Needed 1,500 times a year, this 18-tooth gear drives the three output planets of a reducer and is itself driven by the carrier of the stage before. Take the carrier's front face as zero. Behind it the carrier is 6 mm thick, with a toothed hole of 18 spaces, 10.3 mm across inside and 11.3 mm at the bottom of the spaces, cut to the flanks of an 18-tooth, module 0.6 gear shifted by +0.3.

In front, the planets run from 0.6 to 14.0 mm; they have 26 teeth shifted by +0.24, 13.5 mm off the axis. A disc turning at another speed begins at 14.6 mm. The gear passes 6.4 N m, twice that in a stop, with about 390 N at each planet. It has to be slid blind between the planets at assembly.

The flanks are the hard-worked surface, since each tooth meets all three planets in turn. I choose 16MnCr5, hobbed and case hardened.

The same teeth run on through the 6 mm stub, so one hobbing pass makes both gear and spline. There the tops are ground down to 11.32 mm, which is 0.02 mm of press in the carrier's hole. The full teeth, 12.3 mm across, form the step that stands on the carrier.

The toothed part is 14.2 mm long and stays 0.4 mm off the disc ahead. Its last 0.5 mm is a cone down to 9.5 mm, just under the root circle of 9.66, so the whole depth of the teeth is led in between the planets. A centre hole in each end lets hobbing and grinding share one axis.

The model, in CadQuery:

```python
"""Output sun."""

import math
import cadquery as cq

PRESS = 0.02  # interference of the stub in the carrier's hole, on the diameter
BREAK = 0.3  # chamfer of the stub's end
DRILL_POINT = 140  # blind holes end in a carbide drill's point
CENTRE_D, CENTRE_MOUTH, CENTRE_L, CENTRE_ANGLE = 2, 4.25, 4, 60
MODULE = 0.6
PRESSURE_ANGLE = 20
SUN_TEETH = 18
SUN_SHIFT = 0.3
BACKLASH = 0.04  # in each mesh, half off each wheel
ROOT_ROUND = 0.2  # height of the rounded root of a hobbed tooth
SUN_D = 12.3
OUT_SUN_W = 14.2
SUN_NOSE_D, SUN_NOSE_L = 9.5, 0.5  # a cone over the whole depth of the teeth leads the sun in between its planets
STUB_L = 6
SPLINE_D = 11.3


def polar(radius, angle):
    return radius * math.cos(math.radians(angle)), radius * math.sin(math.radians(angle))


def turned(*corners):
    """A turned piece, through corners (diameter, z)."""
    section = cq.Workplane("XZ").polyline([(d / 2, z) for d, z in corners]).close()
    return section.revolve(360, (0, 0), (0, 1))


def point_length(d):
    return d / 2 / math.tan(math.radians(DRILL_POINT / 2))


def centre_hole():
    """The room of a centre hole below z = 0."""
    cone = (CENTRE_MOUTH - CENTRE_D) / 2 / math.tan(math.radians(CENTRE_ANGLE / 2))
    return turned((0, 0), (CENTRE_MOUTH, 0), (CENTRE_D, -cone), (CENTRE_D, -CENTRE_L), (0, -CENTRE_L - point_length(CENTRE_D)))


def flank(teeth, thickness, low, high):
    """Points (radius, angle from the tooth's middle) of an involute flank; it runs radially under the base circle."""
    alpha = math.radians(PRESSURE_ANGLE)
    base = MODULE * teeth / 2 * math.cos(alpha)
    foot = thickness / (MODULE * teeth) + math.tan(alpha) - alpha
    first, last = (math.sqrt(max((r / base) ** 2 - 1, 0)) for r in (low, high))
    rolls = [math.sqrt(first**2 + (last**2 - first**2) * k / 5) for k in range(6)]
    points = [(base * math.hypot(1, roll), math.degrees(foot - roll + math.atan(roll))) for roll in rolls]
    return [(low, points[0][1])] * (low < base - 0.1) + points


def toothed(teeth, points, root, tip):
    """The outline of a wheel with that flank between the radii root and tip; a tooth stands on +x."""
    pitch = 360 / teeth
    wheel = cq.Workplane("XY").moveTo(*polar(points[0][0], -points[0][1]))
    for k in range(teeth):
        rising = [polar(r, k * pitch - a) for r, a in points]
        falling = [polar(r, k * pitch + a) for r, a in reversed(points)]
        wheel = (
            wheel.spline(rising[1:], includeCurrent=True)
            .threePointArc(polar(tip, k * pitch), falling[0])
            .spline(falling[1:], includeCurrent=True)
            .threePointArc(polar(root, (k + 0.5) * pitch), polar(points[0][0], (k + 1) * pitch - points[0][1]))
        )
    return wheel.close()


def tooth_thickness(shift):
    """On the reference circle, without backlash."""
    return MODULE * (math.pi / 2 + 2 * shift * math.tan(math.radians(PRESSURE_ANGLE)))


def hobbed(teeth, shift):
    """The outline of a hobbed wheel; its tips run just past the blank, which gives them their diameter."""
    root, tip = MODULE * (teeth / 2 + shift - 1.25), MODULE * (teeth / 2 + shift + 1.1)
    return toothed(teeth, flank(teeth, tooth_thickness(shift) - BACKLASH / 2, root + ROOT_ROUND, tip), root, tip)


width = OUT_SUN_W
stub = SPLINE_D + PRESS

blank = turned(
    (0, -STUB_L),
    (stub - 2 * BREAK, -STUB_L),
    (stub, -STUB_L + BREAK),
    (stub, 0),
    (SUN_D, 0),
    (SUN_D, width - SUN_NOSE_L),
    (SUN_NOSE_D, width),
    (0, width),
)
blank = blank.cut(centre_hole().translate((0, 0, width)))
blank = blank.cut(centre_hole().rotate((0, 0, 0), (1, 0, 0), 180).translate((0, 0, -STUB_L)))

teeth = (
    hobbed(SUN_TEETH, SUN_SHIFT)
    .extrude(width + STUB_L)
    .union(hobbed(SUN_TEETH, SUN_SHIFT).extrude(-(width + STUB_L)))
)

result = blank.intersect(teeth)
```
